- Carries a worm gearbox on a valve's shaft seal housing, and stops the shaft after exactly 180°.
- Datum: the seal housing's face (z = 0) and the shaft axis.
- Seal housing: spigot 51.96 mm, 6 mm high, around a 42 mm bearing whose outer ring must be kept in. Four clearance holes on 66 mm, at 45° to the x and y axes, lead to M6 threads that start at z = -11.5.
- Shaft collar: 25 mm.
- Gearbox: seat at z = 16, outline x = -62 to 47, y = ±47, cavity 80 mm; four M8 x 55 screws at (-24.5, ±39.5) and (39, ±39.5) reach down to z = 1.
- Worm wheel: underside at z = 20. Its 6 mm stop pin, on 21 mm radius, reaches down to z = 14. It stands at (-21, 0) with the valve shut and swings through (0, -21) to (21, 0), open.
- Stop torque: 30 N m at a motor stall.
- In air, beside a body baked at 150 °C. 300 a year.

The plate has to align two round fits and take a blow from the stop pin. I mill it from 6061-T6 to the gearbox's outline, 16 mm thick, and leave it bare.

Underneath, a 52 mm recess, 6.2 mm deep, fits the spigot; its floor keeps the bearing in with 0.2 mm to spare. On top, a 79.95 mm register, 3 mm high, centres the gearbox. The shaft's collar passes a 30 mm hole.

The M6 heads sink into 11 mm counterbores and clear the wheel. The M8 threads go right through, so each screw has 15 mm of thread.

The stop is an arc slot, 7 mm wide, cut 6 mm down from the top of the register. Its ends are drawn in by half the pin's play, so the pin still travels 180°. At 30 N m it presses with 1.4 kN on 6 x 5 mm, or 48 MPa, which the aluminium bears.

CAD program (FreeCAD, mm):

```python
"""Adapter plate."""

import FreeCAD as App
import Part
from FreeCAD import Vector
from math import cos, degrees, radians, sin

WALL = 4.76
GAP = 38.1
OUTER = GAP / 2 + WALL
STIFF_T = 12.7
SWING = 180
BOSS_TOP = OUTER + STIFF_T
ADAPTER_Z = 48
BOSS_PCD = 66
PILOT_D = 52
MAIN_BEARING = (20, 42, 12)
MAIN_Z = 42
PILOT_TOP, BOSS_SCREW_Z = MAIN_Z + MAIN_BEARING[2], BOSS_TOP + 20
BOX_Z = 64
BOX_H = 94
BOX_X = (-62, 47)
BOX_SCREWS = [(x, y) for x in (-24.5, 39) for y in (39.5, -39.5)]
CAVITY_D = 80
REGISTER = 3
STOP_R = 21
STOP_D = 6
STOP_OUT = 6
UP, DOWN = Vector(0, 0, 1), Vector(0, 0, -1)


def bore(d, depth, start, direction=DOWN):
    return Part.makeCylinder(d / 2, depth, start, direction)


def polar(r, angle, z):
    return Vector(r * cos(radians(angle)), r * sin(radians(angle)), z)


def bolt_circle(pcd, count, z):
    return [polar(pcd / 2, (180 + 360 * i) / count, z) for i in range(count)]


ADAPTER_T, ADAPTER_HOLE, STOP_DEPTH, STOP_SLOT, LEAD_IN = BOX_Z - ADAPTER_Z, 30, STOP_OUT, STOP_D + 1, 0.5


def stop_slot(z):
    """The stop pin meets its ends when the gate is shut and open"""
    short = degrees((STOP_SLOT - STOP_D) / 2 / STOP_R)
    first, last = 180 + short, 180 + SWING - short
    middle = (first + last) / 2
    inner, outer = STOP_R - STOP_SLOT / 2, STOP_R + STOP_SLOT / 2
    first_tip = polar(STOP_R, first, z) + polar(STOP_SLOT / 2, first - 90, 0)
    last_tip = polar(STOP_R, last, z) + polar(STOP_SLOT / 2, last + 90, 0)
    arcs = [
        Part.Arc(polar(outer, first, z), polar(outer, middle, z), polar(outer, last, z)),
        Part.Arc(polar(outer, last, z), last_tip, polar(inner, last, z)),
        Part.Arc(polar(inner, last, z), polar(inner, middle, z), polar(inner, first, z)),
        Part.Arc(polar(inner, first, z), first_tip, polar(outer, first, z)),
    ]
    return Part.Face(Part.Wire([arc.toShape() for arc in arcs]))


top = ADAPTER_T + REGISTER

plate = Part.makeBox(BOX_X[1] - BOX_X[0], BOX_H, ADAPTER_T, Vector(BOX_X[0], -BOX_H / 2, 0))
register = Part.makeCylinder(CAVITY_D / 2 - 0.025, top)
rim = [e for e in register.Edges if e.CenterOfMass.z > top - 0.01]
register = register.makeChamfer(LEAD_IN, rim)
part = plate.fuse(register).removeSplitter()

cuts = [
    bore(PILOT_D, PILOT_TOP - ADAPTER_Z + 0.2, Vector(0, 0, 0), UP),
    bore(ADAPTER_HOLE + 5, PILOT_TOP - ADAPTER_Z + 1.2, Vector(0, 0, 0), UP),
    bore(ADAPTER_HOLE, top, Vector(0, 0, top)),
]
for point in bolt_circle(BOSS_PCD, 4, top):
    cuts.append(bore(6.6, top, point))
    cuts.append(bore(11, BOX_Z + REGISTER - BOSS_SCREW_Z, point))
cuts.append(stop_slot(top).extrude(Vector(0, 0, -STOP_DEPTH)))
for x, y in BOX_SCREWS:
    cuts.append(bore(8, ADAPTER_T, Vector(x, y, ADAPTER_T)))

for tool in cuts:
    part = part.cut(tool)

result = part.removeSplitter()
Part.show(result)
```
